Where a carriage passes under its beam's steel sealing band, something must lift the band and let it slide over for thousands of kilometres. Heights are from the band's seat, lengths from the carriage's middle.
- Band: hardened stainless, 8 x 0.15 mm. It must be 5.6 high at the middle, touch no metal, and bend to no more than 200 MPa.
- Beyond the glider it follows an opposite arc of 98 mm radius, and lands at ±53.5.
- Support: an aluminium bridge 40 long, from 0.9 to 3.3 high, with two 2 mm holes, 2 deep, at ±15. On one side it joins the side wall, and its ends spread into that wall with a radius of 3.2 mm.
- Side walls stand 10.4 apart; other parts begin at ±38.
- Dry running in dust, at up to 2 m/s.
- 2,000 pieces a year, fitted without screws.

Acetal slides dry on steel, and moulding gives the curved crown at no extra work. The crown's radius is 160 mm, which bends the band to 200,000 x 0.15 / (2 x 160) = 94 MPa.

That arc meets the outer one at 33.1 mm from the middle. The glider is 68 long, so it carries the band right up to that point and ends before the parts at 38. It is 8.6 wide, a little more than the band.

A pocket, 43 long and 2.4 deep, drops over the bridge and leaves 2.3 mm of acetal above its middle. Beyond the bridge, the two ends reach down beside it, so band and metal can't meet there. Two pegs of 2.1 mm press into the 2 mm holes, and are 1.7 long so that they don't bottom.

The pocket's length comes from the bridge's ends, where they spread into the side wall. A pocket 42 long would clear them by only 3.2 - √(2.2² + 2.3²) = 0.02 mm. Moulding and milling can't hold that, and the glider might catch there. At 43 long, the pocket clears them by 3.2 - √(1.7² + 2.3²) = 0.34 mm.

The model, in CadQuery:

```python
"""Band glider. The crown that carries the band over the aluminium bridge. Its underside lies on z = 0, level with the bridge's."""

import cadquery as cq

FRONT = -22
LEAD_IN = 0.3
RECESS_DEEP = 0.3
BAND_Y = FRONT + RECESS_DEEP
BAND_W = 8
LIFT = 5.6
CROWN_R = 160
GLIDER_L = 68
GLIDER_POCKET = 43
GLIDER_PEGS = 30
GLIDER_PEG_D = 2.1
GLIDER_PEG_L = 1.7
BRIDGE_IN = -22.6
BRIDGE_OUT = -25

crown, bridge = LIFT + BRIDGE_IN - BAND_Y, BRIDGE_IN - BRIDGE_OUT

outline = cq.Sketch().rect(GLIDER_L, BAND_W + 0.6).vertices().fillet(1)
disc = cq.Workplane("XZ").center(0, crown - CROWN_R).circle(CROWN_R).extrude(BAND_W, both=True)
pocket = cq.Workplane("XY").box(GLIDER_POCKET, 2 * BAND_W, bridge, centered=(True, True, False))
pegs = (
    cq.Workplane("XY")
    .workplane(offset=bridge)
    .pushPoints([(s * GLIDER_PEGS / 2, 0) for s in (-1, 1)])
    .circle(GLIDER_PEG_D / 2)
    .extrude(-GLIDER_PEG_L)
    .faces("<Z")
    .edges()
    .chamfer(LEAD_IN)
)

glider = (
    cq.Workplane("XY")
    .placeSketch(outline)
    .extrude(crown + 1, taper=1)
    .intersect(disc)
    .cut(pocket)
    .union(pegs)
)

result = glider
```
